- Hides the open side of a robot's elbow, and leads its shape into the forearm. It moves with the forearm.
- Datum: elbow axis (x), at the upper arm's middle plane; y backward, z down the arm negative.
- Forearm bracket: a plate from x 24 to 30, 34 mm wide round the axis and 24 mm wide at z −46, centred there on y 11. M3 threads at y 2, z −24 and y 12, z −34.
- Screw heads on the plate reach x 33.
- Forearm: 54 mm across, centred on y 11, starting at z −46.
- Upper arm's elbow shell: radius 37 mm about the axis, up to x 23.5. The forearm turns 130° round it without touching.
- Load: knocks only.
- One for each arm, 60 a year.

The shape blends a round elbow into a forearm that lies off its axis. Sintered PA12 makes such a surface without a mould, and bears knocks.

A round cap of 37 mm radius matches the elbow shell, with a 5 mm rounded edge. It starts at x 24.2, so a 0.7 mm gap lets it turn beside the shell. Its face is 2.5 mm thick and its rim 4.5 mm; the hollow clears the bracket's screw heads by 6.5 mm.

Below it, a cuff flows into the 54 mm forearm. The cuff is cut back to 37.7 mm radius, again 0.7 mm clear of the shell.

A channel through the cuff, 27 mm wide at its foot, lets the cover slide over the bracket from the side. The cuff's foot reaches x 36, which leaves about 2 mm of skin at the channel's two corners; a foot at x 34 would leave only 0.3 to 0.4 mm, too thin to sinter. Two 9 mm posts rest on the plate, with their screw heads sunk and 3 mm of nylon under each. The hollow is cut round the posts, so the lower one ends in the cuff's skin. A whole post up to x 40 would stand up to 2.5 mm out of that skin, as a part ring 1.25 mm thick that a knock can chip. Inside the hollow the post runs up to the cap's face: there it keeps 1.25 mm between the screw's hole and the hollow, and without it only 0.3 mm would stand between them.

CAD program (FreeCAD, mm):

```python
"""Forearm cover."""

import math
import FreeCAD as App
import Part
from FreeCAD import Vector

ELBOW_AHEAD = 11  # the elbow axis lies ahead of both tubes, so that the arm folds
CLEARANCE = {2: 2.4, 2.5: 2.9, 3: 3.4, 4: 4.5, 5: 5.5, 6: 6.6, 8: 9}
ARM_PROUD = 6
SHELL = 2.5
ARM_PLATE = 6  # brackets
ELBOW_DRIVE_X = 18
ELBOW_R = 37
ELBOW_HALF = 42
FOREARM_Z = -46
FOREARM_D = 54
FOREARM_COVER_SCREWS = [(2, -24), (12, -34)]
X = Vector(1, 0, 0)


def polar(r, angle, centre=(0, 0)):
    return centre[0] + r * math.cos(math.radians(angle)), centre[1] + r * math.sin(math.radians(angle))


def bolt_circle(d, count, start=None):
    start = 180 / count if start is None else start
    return [polar(d / 2, start + 360 * k / count) for k in range(count)]


def belt(x, *wheels):
    """The outline of a belt laid anticlockwise round circles (y, z, r) at a level x; a radius of 0 is a corner."""
    wheels = list(wheels)
    runs = []
    for (u0, v0, r0), (u1, v1, r1) in zip(wheels, wheels[1:] + wheels[:1]):
        way = math.degrees(math.atan2(v1 - v0, u1 - u0) - math.acos((r0 - r1) / math.hypot(u1 - u0, v1 - v0)))
        runs.append((Vector(x, *polar(r0, way, (u0, v0))), Vector(x, *polar(r1, way, (u1, v1))), way))
    edges = []
    for (u, v, r), before, after in zip(wheels, runs[-1:] + runs, runs):
        wrap = (after[2] - before[2]) % 360
        if r:
            middle = Vector(x, *polar(r, before[2] + wrap / 2, (u, v)))
            edges.append(Part.Arc(before[1], middle, after[0]).toShape())
        edges.append(Part.LineSegment(after[0], after[1]).toShape())
    return Part.Face(Part.Wire(edges))


def rod(d, start, end, at=(0, 0)):
    """A cylinder along x between two levels, at (y, z)."""
    return Part.makeCylinder(d / 2, end - start, Vector(start, *at), X)


def oval(level, u0, u1, v0, v1, full=2.0):
    """A section for a loft: full = 2 is an ellipse, 4 is nearly square."""
    bulge = lambda t: math.copysign(abs(t) ** (2 / full), t) if abs(t) > 1e-9 else 0
    points = [Vector((u0 + u1 + (u1 - u0) * bulge(u)) / 2, (v0 + v1 + (v1 - v0) * bulge(v)) / 2, level) for u, v in bolt_circle(2, 16)]
    curve = Part.BSplineCurve()
    curve.interpolate(Points=points, PeriodicFlag=True, Parameters=[float(k) for k in range(17)])
    curve.setOrigin(9)  # the loft's seam lies on the -x side, where the channel takes it away
    return Part.Wire([curve.toShape()])


FOREARM_FACE = ELBOW_DRIVE_X + ARM_PROUD


def make_forearm_cover():
    """The elbow's round side, and the cuff that leads from it into the forearm."""
    r, outer, seam = FOREARM_D / 2, FOREARM_FACE + ARM_PLATE, FOREARM_FACE + 0.2
    rows = [(FOREARM_Z + 0.3, -r, 36, ELBOW_AHEAD - r, ELBOW_AHEAD + r, 2.1), (-36, -33, 38, -14.5, 38, 2.6), (-20, -39, 40, -13, 38.5, 3.2)]  # 36 leaves 2 mm of skin at the channel's corners
    cover = rod(2 * ELBOW_R, seam, ELBOW_HALF)
    cover = cover.makeFillet(5, [e for e in cover.Edges if e.CenterOfMass.x > ELBOW_HALF - 0.01])
    cuff = Part.makeLoft([oval(*row) for row in rows], True, False, False, 8)
    cover = cover.fuse(cuff)
    cover = cover.cut(rod(2 * ELBOW_R + 1.4, -60, seam))

    # it leaves the screws' posts, which so end in the cover's skin
    hollow = rod(2 * (ELBOW_R - SHELL - 2), seam, ELBOW_HALF - SHELL)
    for at in FOREARM_COVER_SCREWS:
        hollow = hollow.cut(rod(9, seam, ELBOW_HALF - SHELL, at))
    cover = cover.cut(hollow)

    channel = belt(-60, (ELBOW_AHEAD - 13.5, FOREARM_Z - 0.1, 0), (ELBOW_AHEAD + 13.5, FOREARM_Z - 0.1, 0), (0, 0, 17.5))
    cover = cover.cut(channel.extrude(X * (outer + 60)))

    for at in FOREARM_COVER_SCREWS:
        cover = cover.cut(rod(CLEARANCE[3], outer, ELBOW_HALF + 1, at))
        cover = cover.cut(rod(6.5, outer + 3, ELBOW_HALF + 1, at))
    return cover.removeSplitter()


result = make_forearm_cover()
Part.show(result)
```
